The magnetic core of a six-pole servo rotor, 110 mm long, is stacked from these sheets in four bonded packs.
- Shaft: 18 mm, with four lengthwise grooves 3.0 mm wide and their floor at 8.2 mm radius. Each groove sets the angle of one pack.
- The finished packs slide onto the shaft and are glued.
- Six magnets sit round the core, each 12 mm wide and 3 mm thick at its middle, with a flat underside. Their outsides form a 29.4 mm circle, and the glue is 0.03 mm thick.
- Peak torque 6.5 N m; up to 4,000 rpm.
- The rotor runs warm, at more than 100 °C.
- 440,000 a year.

At 440,000 a year a stamping die is the clear choice. M400-50A sheet, 0.5 mm thick, keeps eddy currents low, and 220 sheets make the 110 mm.

Flat magnets want flat seats, so the outline is a hexagon 23.4 mm across flats. Half of that plus glue and 3 mm of magnet reaches the 14.7 mm outer radius. Each flat is 13.5 mm long before the corners are rounded, enough for a 12 mm magnet.

The bore is 18.06 mm, which lets a pack slide on and leaves a thin glue film. No press fit stretches the 2.7 mm of sheet between bore and flat. At peak the glue carries 6.5 / (2π × 0.009² × 0.11) = 0.12 MPa.

A tab 2.9 mm wide reaches in to 8.3 mm radius. It sets the pack's angle in its groove with 0.1 mm of play.

CAD program (CadQuery, mm):

```python
"""Rotor lamination."""

import math

import cadquery as cq

SHEET = 0.5
POLES = 6
CORE_FLATS, CORE_BORE, CORE_PLAY = 23.4, 18, 0.06  # the packs slide on over their tabs and are glued, so the thin sheets bear no hoop stress
TAB_W = 2.9
TAB_R = 8.3

corner_r = CORE_FLATS / 2 / math.cos(math.pi / POLES)
corner_angles = [(2 * i + 1) * math.pi / POLES for i in range(POLES)]

lamination = (
    cq.Workplane("XY")
    .polyline([(corner_r * math.cos(a), corner_r * math.sin(a)) for a in corner_angles])
    .close()
    .extrude(SHEET)
    .edges("|Z")
    .fillet(0.5)
    .faces(">Z")
    .workplane(origin=(0, 0, SHEET))
    .hole(CORE_BORE + CORE_PLAY)
)

# the tab keys the pack to its groove
tab = (
    cq.Workplane("XY")
    .box(2, TAB_W, SHEET, centered=(True, True, False))
    .edges("|Z")
    .fillet(0.25)
    .translate((TAB_R + 1, 0, 0))
)

result = lamination.union(tab)
```
